To reach the globe of a kerosene lantern, the user pulls a wire ring on the lantern's roof with 15 N, and this clip must hold the ring while it swings freely from one side to the other. The ring is 2.5 mm wire and lies on the roof's nearly flat middle; its hinge side is straight for 17.1 mm, and the two ends of the wire meet in the middle of that length with a 0.4 mm gap. The roof is 0.4 mm steel sheet, out in the rain above hot gas. Yearly need: 100,000.

A folded saddle does the job: an arch over the wire and a foot on either side. It is blanked from 0.6 mm DC01 strip and folded on a multi-slide.

The arch leaves 0.1 mm on each side of the wire and 0.15 mm above it. Full coats of zinc and paint on every face would use up that height, so the ring must be worked loose after assembly. It is 17 mm wide, almost the whole straight part of the ring. That covers both wire ends, keeps them in line and leaves the ring's bends free, so the ring needs no weld of its own.

Each foot is 4 mm long, room for spot welds to the roof. Half the pull, 7.5 N, acts about 2.3 mm from the middle of the foot. Over a section 17 by 0.6 mm that bends the foot with only 17 MPa.

Tumbling takes the burrs off before the clip is welded on.

CAD program (CadQuery, mm):

```python
"""Ring clip."""

import cadquery as cq

strip = 0.6  # clips, strap and globe plate
light_wire = 2.5  # guards, pull ring and wick shaft
clip_w = 17
clip_foot = 4

# the clip arches over a wire lying on z = 0
side = light_wire / 2 + 0.1 + strip
top = light_wire + 0.15 + strip
arch = light_wire / 2 + 0.35
inner = side - strip
end = side + clip_foot

result = (
    cq.Workplane("XZ")
    .polyline([
        (-end, strip), (-side, strip), (-side, top),
        (side, top), (side, strip), (end, strip),
        (end, 0), (inner, 0), (inner, top - strip),
        (-inner, top - strip), (-inner, 0), (-end, 0),
    ])
    .close()
    .extrude(clip_w / 2, both=True)
)

# each pair of bends at (+-x, z), with its radius
for x, z, r in [
    (side, top, arch),
    (inner, top - strip, arch - strip),
    (side, strip, strip),
    (inner, 0, 2 * strip),
]:
    bends = cq.selectors.BoxSelector((-x - 0.01, -1, z - 0.01), (x + 0.01, 1, z + 0.01))
    result = result.edges("|Y").edges(bends).fillet(r)
```
